A see-through pane closes the door of a dry cabinet, stiffens it and carries its gasket. It lies in an ABS door frame that measures 306 × 507 mm inside its rim, on ribs and a ledge round a 246 × 452 mm window, all 4.4 mm below the rim; when the door is shut the rim stops 3.2 mm from the cabinet, and a sponge gasket 6 mm thick and 304 × 485 mm outside, bonded to the pane, should then be squeezed by 40 % at the sides and by 25 % where the door bows, and pushes back with up to 70 N. Two M4 handle screws pass through 139.5 mm to the right of the middle, 51 mm above and below it; the whole cabinet may weigh 12 kg, it is wiped with neutral detergent, and 1,000 are sold a year.

Acrylic is clear, bears neutral detergent and can be solvent-cemented to the ABS frame. Bonded to the ledge and ribs, pane and frame bend as one piece. It is also light: 30.4 × 50.5 × 0.4 cm × 1.19 g/cm³ = 0.73 kg, where glass of the same size would weigh 1.5 kg.

The gasket sets the thickness. Squeezed by 40 %, its 6 mm become 3.6 mm, so the pane's face must lie 0.4 mm under the rim. From a seat 4.4 mm deep that makes 4 mm. Squeezed by 25 %, the gasket is 4.5 mm thick, which lets the door bow by 0.9 mm.

The outline of 304 × 505 mm leaves 1 mm of play on each side in the frame and is just as wide as the gasket. The corners are rounded to 2 mm.

The pane is routed from sheet, which leaves square edges. Two holes of 4.5 mm leave the M4 screws 0.25 mm all round, to find the handle's threads.

CAD program (build123d, mm):

```python
"""Door pane."""

from build123d import *

M4_CLEAR = 4.5
FRAME_W = 312
DOOR_H = 513
PANE_T = 4
PANE = (FRAME_W - 8, DOOR_H - 8)
HANDLE_X = 139.5
HANDLE_PITCH = 102


def plate(width, length, thickness, radius=0, holes=(), hole=0):
    with BuildPart() as flat:
        with BuildSketch():
            RectangleRounded(width, length, radius) if radius else Rectangle(width, length)
            if holes:
                with Locations(*holes):
                    Circle(hole / 2, mode=Mode.SUBTRACT)
        extrude(amount=thickness)
    return flat.part


HANDLE_HOLES = [(HANDLE_X, s * HANDLE_PITCH / 2) for s in (-1, 1)]

result = plate(*PANE, PANE_T, 2, HANDLE_HOLES, M4_CLEAR)
```
